A spot welding gun needs its rigid arm, which reaches from the frame to the copper piece that holds the upper electrode and carries the weld current to it. x from the tool flange, z from its axis.

Frame: two plates 126 apart, with four M12 bolts across at x = 652, 707, 817 and 872, z = -14. Arm and frame must be insulated from each other. A copper bar, 40 wide, lies on the arm's top at z = 30 and takes M8 screws at x = 746 and 776.

The copper piece is 40 thick, z = -14 to 30. It is halved in thickness from x = 1070 to 1220, where its right half is left, seen from the flange, with three M12 holes, pitch 34, and two 12 mm dowels, pitch 116, centred on (1145, 6).

The electrode stands at x = 1295 and is pushed toward +z with 4 kN at every weld, 7.2 at peak. Panels slide in below: beyond x = 910 stay above z = -43. Volume: 300.

This is a cantilever that is loaded at every weld, so fatigue sets the material. The weakest section is where the arm is halved for the copper, 20 x 50.6 mm at x = 1070. At peak 7.2 kN x 225 mm gives 190 MPa there, and 4 kN gives 105. With the notches of the lap, that leaves 6061 aluminium little margin over millions of welds, so I take 7075-T6.

It is milled from plate 40 mm thick, the same as the copper, so the half lap comes out flush. The arm is 80 mm high in the frame and slopes up from x = 890 to leave the panels room.

The bolt holes are 20 mm, for insulating bushes round the M12 bolts. The outer bolt takes about 16 kN, which presses the bushes with 21 MPa over 38 mm of length.

Bare aluminium grows an oxide that heats up under current, so the arm is nickel-plated. The dowel holes are reamed together with the copper piece.

CAD program (build123d, mm):

```python
"""Fixed arm, drawn lying: X is the brief's x and Y its z. Z runs through the thickness, from the left face at 0 to the right one at 40, seen from the flange."""

from functools import cache
from typing import NamedTuple
from build123d import *

PX = (1, 0, 0)
PY = (0, 1, 0)
PZ = (0, 0, 1)
NZ = (0, 0, -1)
PITCH = {3: 0.5, 4: 0.7, 5: 0.8, 6: 1, 8: 1.25, 10: 1.5, 12: 1.75, 16: 2, 20: 2.5, 24: 3}
PORT_PITCH = {10: 1, 12: 1.5, 18: 1.5}


class Holes(NamedTuple):
    """Like holes that enter a face. kind: drill, ream, tap (blind) or tap through; sink: a counterbore's diameter and depth; point: the drill's cone is drawn;
    fine: the thread is a port's."""
    face: Plane
    spots: list
    d: float
    depth: float
    kind: str = "drill"
    sink: tuple = ()
    point: bool = False
    fine: bool = False

    @property
    def pitch(self):
        return (PORT_PITCH if self.fine else PITCH)[self.d]


class Seat(NamedTuple):
    """A round machined floor, cleared to a height above it. inner: the opening that is there before; fit: its wall locates a part, and has a lead-in."""
    face: Plane
    d: float
    height: float
    inner: float = 0
    fit: bool = False
    spots: tuple = ((0, 0),)


class Pad(NamedTuple):
    """An oblong machined floor with round corners, cleared to a height above it."""
    face: Plane
    length: float
    width: float
    height: float
    corner: float = 11
    spots: tuple = ((0, 0),)


def facing(way, x=0.0, y=0.0, z=0.0):
    """The face through a point that looks one way."""
    return Plane((x, y, z), x_dir=PY if abs(way[0]) > 1e-9 else PX, z_dir=way)


def row(count, pitch, v=0.0, middle=0.0):
    return [(middle + (k - (count - 1) / 2) * pitch, v) for k in range(count)]


def four(u, v):
    return [(u, v), (-u, v), (-u, -v), (u, -v)]


CLEAR = {3: 3.4, 5: 5.5, 6: 6.6, 8: 9, 10: 11, 12: 13.5, 16: 17.5, 20: 22, 24: 25}
LEAD_IN = 0.8
ARM_THICKNESS = 40
ARM_BOLT_SPOTS = [(x, -14) for x in (652, 707, 817, 872)]
BUS_BAR = (40, 12)
BUS_BAR_HOLES = Holes(facing(PZ, z=BUS_BAR[1]), [(x, 0) for x in (400, 424, 746, 776)], CLEAR[8], 13)
FIXED_FACE_Z = -14
LAP_LENGTH = 150
LAP_DOWEL = (12, 40)
HOLDER_Z = (-295, -205)
LAP_AT = {"fixed": (1145, 6), "moving": (1035, sum(HOLDER_Z) / 2)}
LAP_BOLTS, LAP_PINS = ({name: row(count, pitch, z, x) for name, (x, z) in LAP_AT.items()} for count, pitch in ((3, 34), (2, 116)))
LAP_ENDS = {name: (x - LAP_LENGTH / 2, x + LAP_LENGTH / 2) for name, (x, _) in LAP_AT.items()}


def lap_cuts(name, way, end):
    """way: the side from which half of the thickness is milled off; end: the way along x in which the piece ends."""
    x, z = LAP_AT[name]
    return [Pad(facing(way, x + 9 * end, z, ARM_THICKNESS / 2), LAP_LENGTH + 20, 120, ARM_THICKNESS / 2),
            Holes(facing(NZ), [(u, -v) for u, v in LAP_BOLTS[name]], CLEAR[12], ARM_THICKNESS + 1), Holes(facing(NZ), [(u, -v) for u, v in LAP_PINS[name]], LAP_DOWEL[0], ARM_THICKNESS + 1, "ream")]


ARM_TOP = facing(PY, 0, 30, ARM_THICKNESS / 2)
FIXED_ARM = [(626, 30), (LAP_ENDS["fixed"][1], 30), (LAP_ENDS["fixed"][1], FIXED_FACE_Z - 2), (960, -24), (890, -50), (626, -50)]
FIXED_ARM_CUTS = [*lap_cuts("fixed", PZ, 1), Holes(facing(PZ, z=ARM_THICKNESS), ARM_BOLT_SPOTS, 20, ARM_THICKNESS + 1), Holes(ARM_TOP, BUS_BAR_HOLES.spots[2:4], 8, 16, "tap")]


def rounded_outline(corners, radius, face=Plane.XY):
    with BuildSketch(face, mode=Mode.PRIVATE) as outline:
        turn = sum(a[0] * b[1] - a[1] * b[0] for a, b in zip(corners, corners[1:] + corners[:1]))
        Polygon(*(corners if turn > 0 else corners[::-1]), align=None)
        if radius:
            fillet(outline.vertices(), radius)
    return outline.sketch


def oblong(face, length, width, radius):
    return rounded_outline(four(length / 2, width / 2), radius, face)


def spin(profile, face=Plane.XY, radius=0, mode=Mode.ADD):
    """Revolves (radius, height) corners about a face's normal; corners off the axis may be rounded."""
    with BuildSketch(Plane(face.origin, face.x_dir, -face.y_dir), mode=Mode.PRIVATE) as half:
        Polygon(*profile, align=None)
        if radius:
            fillet([v for v in half.vertices() if v.X > 0.01], radius)
    revolve(half.sketch.faces(), Axis(face.origin, face.z_dir), mode=mode)


@cache
def turned_form(*profile):
    with BuildPart(mode=Mode.PRIVATE) as form:
        spin(profile)
    return form.part


def machine(cuts):
    """Takes seats, pads and holes off the piece that is being built."""
    for cut in cuts:
        if isinstance(cut, Pad):
            floors = [oblong(cut.face.shift_origin(cut.face.from_local_coords(spot)), cut.length, cut.width, cut.corner).face() for spot in cut.spots]
            extrude(floors, cut.height, mode=Mode.SUBTRACT)
            continue
        r = cut.d / 2
        if isinstance(cut, Seat):
            mouth = [(r, cut.height - LEAD_IN), (r + LEAD_IN, cut.height)] if cut.fit else [(r, cut.height)]
            profile = [(0, 0), (r, 0), *mouth, (0, cut.height)]
        else:
            mouth = [(r, -cut.sink[1]), (cut.sink[0] / 2, -cut.sink[1]), (cut.sink[0] / 2, 0)] if cut.sink else [(r, 0)]
            floor = [(0, -cut.depth - 0.6 * r * cut.point)]
            if cut.kind == "tap":
                core, deep = r - cut.pitch / 2, cut.depth + 2 * cut.pitch
                floor = [(0, -deep), (core, -deep), (core, -cut.depth)]
            profile = [*floor, (r, -cut.depth), *mouth, (0, 0)]
        form = turned_form(*profile)
        with Locations(cut.face), Locations(*cut.spots):
            add(form, mode=Mode.SUBTRACT)


corners = FIXED_ARM
radius = 9
thickness = ARM_THICKNESS
cuts = FIXED_ARM_CUTS

with BuildPart() as piece:
    extrude(rounded_outline(corners, radius), thickness)
    machine(cuts)

result = piece.part
```
